A control box door hangs on two hinges, and this is the moving half of each, 240 a year. With the 4 mm pin's axis as datum and the door shut, the door's side flange has its inner face 2.15 mm toward the box and is flat from 4.6 to 14.2 mm in front of the axis; the box's wall is 3.4 mm beyond that face. Two fixed knuckles, each 20 mm long, fill the ends of the 80 mm hinge. When the open door is pushed against its stop, the pin loads this part with 470 N square to the flange; use is indoors and occasional.

The eye must fit between two knuckles that leave 40 mm, so it is 39 mm long, with 0.5 mm of play at each end. I laser cut the leaf from 1.9 mm S355 and curl the eye to a 4.3 mm bore.

The bore's radius, 2.15 mm, equals the distance from axis to flange. The leaf therefore runs straight from the curl onto the flange's inner face, with no joggle to fold, and leaves about 1.5 mm to the box's wall.

Where it is welded the leaf widens to the full 80 mm and laps the flange by 9.5 mm, all that the flat allows. The narrow neck in front of the eye is the part that bends: 470 N x 4.55 mm over a section 39 x 1.9 mm gives about 91 MPa, well below the steel's 355 MPa.

CAD program (build123d, mm):

```python
"""Door leaf."""

from build123d import *

DOOR_D = 12.7
PIN_D = 4
LEAF_T, EYE_R, CURL = 1.9, PIN_D / 2 + 0.15, 295
KNUCKLE_R = EYE_R + LEAF_T
HINGE_L = 80
KNUCKLE_L = 20
KNUCKLE_PLAY = 0.5
HINGE_Y = DOOR_D + KNUCKLE_R + 0.5
LEAF_LAP = 9.5
EYE_L = HINGE_L - 2 * KNUCKLE_L - 2 * KNUCKLE_PLAY

with BuildPart() as leaf:
    with BuildSketch(Plane.XZ):
        with Locations((EYE_R + LEAF_T / 2, 0)):
            Rectangle(LEAF_T, EYE_L)
    revolve(axis=Axis.Z, revolution_arc=CURL)
    forward = (Align.MIN, Align.MAX, Align.CENTER)
    with Locations((EYE_R, 0)):
        Box(LEAF_T, HINGE_Y - DOOR_D, EYE_L, align=forward)
    with Locations((EYE_R, DOOR_D - HINGE_Y)):
        Box(LEAF_T, LEAF_LAP, HINGE_L, align=forward)

result = leaf.part
```
